The right foot of a 1.8 kg walking robot that balances by leaning over one foot. It holds the ankle servo, whose axis runs fore and aft.

Datum: the servo's middle on that axis, x outboard, y forward, in mm.

- The underside is flat, 14.8 below the axis; a rubber pad is glued to it.
- Servo case: x from -10 to 30, y ±20.25, 20 thick. It must go in from above.
- Screw holes from the axis (outboard, height): rear face (12.5 and 27.5, ±7.5); front face (20.3, ±7) and (27.3, 0).
- An 11 diameter boss stands 1.2 out of each face. Discs of 20 diameter turn beside them, 1.9 off the rear face and 3.2 off the front.
- On one foot the weight falls 6 to 32 outboard and about 20 forward. Keep it 15 or more inside the flat sole.
- The other foot's space begins at x = -33.
- Servo torque up to 1.67 N m. 1,000 a year.

The weight falls well outboard, while the other foot limits the inner side, so the sole is lopsided. Its flat reaches 25 mm inboard and 51 mm outboard, 59 mm back and 84 mm forward. With the weight 32 mm outboard, 19 mm remain to the outer edge.

I make it from a single 1.52 mm sheet of 5052-H32, laser-cut and bent. The two tabs that hold the servo are folded up out of the sole itself, so no bracket or screw head lies underneath.

Both tabs come out of one opening 47 mm long. Their flat lengths, about 25 and 21 mm, just fit, which is why the front tab is lower. It takes two screws and the rear one four.

The front tab passes between the case and its disc and has a 13 mm slot, open at the top, so that the servo's boss drops in. The rear disc is too close to the case for that, so the rear tab starts beside it.

Lips 6.2 mm high, rising to 7.5 at their ends, stiffen the long sides. The corners are clipped, and there are four 3 mm holes.

CAD program (build123d, mm):

```python
"""Right foot. Sole with two lips; two tabs folded up out of its middle hold the ankle roll servo.

z = 0 is the underside, 14.8 below the servo's axis; x and y run from the servo's middle.
"""

from build123d import *

SHEET = 1.52  # 0.060 inch stock
BEND_R = 1.52
OUTER_R = SHEET + BEND_R
CORNER_R = 1.5
SCREW_HOLE = 2.4  # clearance for 2 mm screws
SLIP = 0.2  # a side, between each tab and the servo case: coat and bend tolerance; the screws spring the tabs home
CASE_HIGH = 40.5
CASE_FACE = CASE_HIGH / 2
DISC_D = 20
INNER_PAIR = [(12.5, -7.5), (12.5, 7.5)]  # idler face, 15 x 15
TAIL_PAIR = [(27.5, -7.5), (27.5, 7.5)]
HORN_PAIR = [(20.3, -7), (20.3, 7)]  # horn face, 14 across and 7 along
HORN_TAIL = [(27.3, 0)]
IDLER_HOLES = INNER_PAIR + TAIL_PAIR
HOLDER_END = 9.5
DISC_ROOM = DISC_D + 1.2  # cut from a bracket that lies beside a turning disc
ANKLE_Z = 14.8
FOOT_IN, FOOT_OUT, FOOT_HEEL, FOOT_TOE = -28, 54, -59, 84
CLIP_X, CLIP_Y = 20.5, 10.5
FOOT_HOLE_IN, FOOT_HOLE_BACK = 11, 10
FOOT_LIP, FOOT_EAR, FOOT_EAR_LONG = 6.2, 7.5, 24  # the lip is as low as an 8 mm die bends
TAB_FROM, TAB_TO, TAB_RELIEF = -10, 30.5, 3.2
IDLER_TAB, HORN_TAB = ANKLE_Z + 10.2, ANKLE_Z + 5.5  # the horn side is lower
BOSS_HOLE = 13


def toward(angle):
    """The base face, with x turned toward one of its edges."""
    return Plane.XY.rotated((0, 0, angle))


def fold(face, reach, angle, *spans):
    """Bends the sheet on a face at x = reach, over spans (y from, y to); gives the plane of the face beyond the bend."""
    with BuildSketch(Plane(face.from_local_coords((reach, 0, 0)), face.y_dir, face.x_dir)) as section:
        for start, end in spans:
            with Locations((start, 0)):
                Rectangle(end - start, SHEET, align=Align.MIN)
    centre = face.from_local_coords((reach, 0, OUTER_R if angle > 0 else -BEND_R))
    axis = Axis(centre, -face.y_dir if angle > 0 else face.y_dir)
    revolve(section.sketch, axis, abs(angle))
    rise = OUTER_R if angle > 0 else -BEND_R
    return Plane(face.location * Pos(reach, 0, rise) * Rot(0, -angle, 0) * Pos(0, 0, -rise))


def tongue(long, wide, radius=CORNER_R):
    """A flange's outline from x = 0, with its two free corners rounded."""
    with BuildSketch() as outline:
        Rectangle(long, wide, align=(Align.MIN, Align.CENTER))
        fillet(outline.vertices().group_by(Axis.X)[-1], radius)
    return outline.sketch


def outline(points, radius, sharp=()):
    """A polygon with its corners rounded, but for those with the numbers given."""
    with BuildSketch() as shape:
        with BuildLine():
            Polyline(*points, close=True)
        make_face()
        corners = [Vector(p) for k, p in enumerate(points) if k not in sharp]
        fillet([v for v in shape.vertices() if any((Vector(v) - c).length < 0.01 for c in corners)], radius)
    face = shape.face()
    return face if face.normal_at().Z > 0 else -face


def holes(points, d=SCREW_HOLE):
    """Round holes in the sketch at hand."""
    with Locations(*points):
        Circle(d / 2, mode=Mode.SUBTRACT)


SOLE_IN, SOLE_OUT, SOLE_BACK, SOLE_FRONT = FOOT_IN + OUTER_R, FOOT_OUT - OUTER_R, FOOT_HEEL + CLIP_Y, FOOT_TOE - CLIP_Y
SOLE = [(SOLE_IN, SOLE_BACK), (FOOT_IN + CLIP_X, FOOT_HEEL), (FOOT_OUT - CLIP_X, FOOT_HEEL), (SOLE_OUT, SOLE_BACK),
        (SOLE_OUT, SOLE_FRONT), (FOOT_OUT - CLIP_X, FOOT_TOE), (FOOT_IN + CLIP_X, FOOT_TOE), (SOLE_IN, SOLE_FRONT)]
SOLE_CORNER = 3

inner, outer, back, front = SOLE_IN, SOLE_OUT, SOLE_BACK, SOLE_FRONT
root = CASE_FACE + SLIP + OUTER_R
axis = ANKLE_Z - OUTER_R
with BuildPart() as foot:
    with BuildSketch():
        add(outline(SOLE, SOLE_CORNER, sharp=(0, 3, 4, 7)))
        with Locations(((TAB_FROM + TAB_TO) / 2, 0)):
            Rectangle(TAB_TO - TAB_FROM, 2 * root, mode=Mode.SUBTRACT)
            with GridLocations(TAB_TO - TAB_FROM + TAB_RELIEF, 0, 2, 1):
                RectangleRounded(TAB_RELIEF, 2 * (root + 1), 0.8, mode=Mode.SUBTRACT)
        holes([(x, y) for x in (FOOT_IN + FOOT_HOLE_IN, FOOT_OUT - FOOT_HOLE_IN) for y in (FOOT_HEEL + FOOT_HOLE_BACK, FOOT_TOE - FOOT_HOLE_BACK)], 3)
    extrude(amount=SHEET)
    for side, reach, way in ((0, outer, 1), (180, -inner, -1)):
        low, ear = FOOT_LIP - OUTER_R, FOOT_EAR - OUTER_R
        edge = [(0, back), (ear, back), (ear, back + FOOT_EAR_LONG), (low, back + FOOT_EAR_LONG + 2), (low, front - FOOT_EAR_LONG - 2), (ear, front - FOOT_EAR_LONG), (ear, front), (0, front)]
        with BuildSketch(fold(toward(side), reach, 90, sorted((way * back, way * front)))):
            add(outline([(x, way * y) for x, y in edge], CORNER_R, sharp=(0, 7)))
        extrude(amount=SHEET)
    with BuildSketch(fold(toward(90), -root, 90, (-TAB_TO, -HOLDER_END))):
        with Locations((0, -(HOLDER_END + TAB_TO) / 2)):
            add(tongue(IDLER_TAB - OUTER_R, TAB_TO - HOLDER_END, 2))
        holes([(axis, 0)], DISC_ROOM)
        holes([(axis + up, -along) for along, up in IDLER_HOLES])
    extrude(amount=SHEET)
    with BuildSketch(fold(toward(-90), -root, 90, (TAB_FROM, TAB_TO))):
        with Locations((0, (TAB_FROM + TAB_TO) / 2)):
            add(tongue(HORN_TAB - OUTER_R, TAB_TO - TAB_FROM, 2))
        with Locations((axis + BOSS_HOLE / 2, 0)):
            SlotCenterToCenter(BOSS_HOLE, BOSS_HOLE, mode=Mode.SUBTRACT)
        holes([(axis + up, along) for along, up in HORN_PAIR[:1] + HORN_TAIL])
    extrude(amount=SHEET)

result = foot.part
```
